We need the bottom piece of a low bench stand that carries a robot arm. Take the centre of its underside as datum.

Four square steel tubes, 20 × 20 mm outside, stand on it, centred at x ±131 and y ±90. They are joined to it for good, and their tops are welded shut. The customer's bench has M10 threads at x ±101, y ±85, and the underside must lie flat on it. Three 5 mm air tubes rise from the bench at x −58, −53 and −48, y −56 to −59, and need a way through.

Arm and stand weigh about 37 kg, and two people carry them. A hard stop of the arm tilts the stand with up to 350 N m, in any direction. The piece must stay within 400 × 250 mm. It works indoors, among flux fumes and rough handling. 300 a year.

The tubes pull on this piece and the bench bolts hold it down, so it works in bending between the two. Tilting at a slant is worst: it gives 350 / 4 × √(1 / 0.131² + 1 / 0.09²) = 1,180 N in a tube, 30 mm from its bolt. If only a 40 mm strip resists, an 8 mm plate sees 1,180 × 30 / (40 × 8² / 6) = 83 MPa. S235 bears that easily.

A flat plate with holes suits laser cutting. It is 292 × 210 mm, which leaves a 5 mm ledge outside the tubes for the weld. Four 11 mm holes take the bench bolts.

The middle carries nothing, so a rounded opening of 220 × 130 mm takes out 1.6 kg. It also lets the air tubes through, with 2 mm to spare. The corners have a 6 mm radius for the hands that carry it. Zinc plating follows welding, so that the joints are covered too. But a plate without drain holes would shut the tubes at both ends: acid that seeps in through a pore in a weld would stay there and rust the joint from within. So the plate has an 8 mm hole at the centre of each tube, at x ±131 and y ±90, through which bath and rinse run out. Air must come in above as they do: the tubes' designer is asked for a 5 mm vent in each tube, on its inner side and close under its top.

The part in FreeCAD (millimetres):

```python
"""Stand foot."""

import FreeCAD as App
import Part
from FreeCAD import Vector

SIDES = (1, -1)
CLEAR = {2.5: 2.9, 3: 3.4, 4: 4.5, 5: 5.5, 6: 6.6, 10: 11}


def both(*points):
    """Each point and its mirror image across the x axis."""
    return [(x, s * y) for x, y in points for s in SIDES]


def corners(x, y):
    return both((x, y), (-x, y))


def oblong(x0, x1, y0, y1, r, thickness):
    """A block on z = 0 with its upright edges rounded."""
    block = Part.makeBox(x1 - x0, y1 - y0, thickness, Vector(x0, y0, 0))
    return block.makeFillet(r, [e for e in block.Edges if e.BoundBox.ZLength > thickness / 2])


def slot(width, travel, thickness):
    """A round-ended slot along x, centred on the origin."""
    x, r = travel / 2, width / 2
    edges = [
        Part.LineSegment(Vector(-x, -r, 0), Vector(x, -r, 0)).toShape(),
        Part.Arc(Vector(x, -r, 0), Vector(x + r, 0, 0), Vector(x, r, 0)).toShape(),
        Part.LineSegment(Vector(x, r, 0), Vector(-x, r, 0)).toShape(),
        Part.Arc(Vector(-x, r, 0), Vector(-x - r, 0, 0), Vector(-x, -r, 0)).toShape(),
    ]
    return Part.Face(Part.Wire(edges)).extrude(Vector(0, 0, thickness))


def plate(outline, thickness, holes=(), slots=()):
    """A flat piece on z = 0. holes: (points, diameter); slots: (points, width, travel along x)."""
    cuts = [Part.makeCylinder(d / 2, thickness, Vector(x, y, 0)) for points, d in holes for x, y in points]
    cuts += [slot(width, travel, thickness).translated(Vector(x, y, 0)) for points, width, travel in slots for x, y in points]
    return oblong(*outline, thickness).cut(cuts)


STAND_X = 141
STAND_Y = 100
LEG = 20
STAND_FOOT = 8
LEG_X = STAND_X - LEG / 2
LEG_Y = STAND_Y - LEG / 2
LEG_DRAIN = 8  # under each tube: the plating bath runs out here

outline = (-STAND_X - 5, STAND_X + 5, -STAND_Y - 5, STAND_Y + 5, 6)

result = plate(outline, STAND_FOOT, [(corners(LEG_X - 30, LEG_Y - 5), CLEAR[10]), (corners(LEG_X, LEG_Y), LEG_DRAIN)], [([(0, 0)], 130, 90)])
Part.show(result)
```
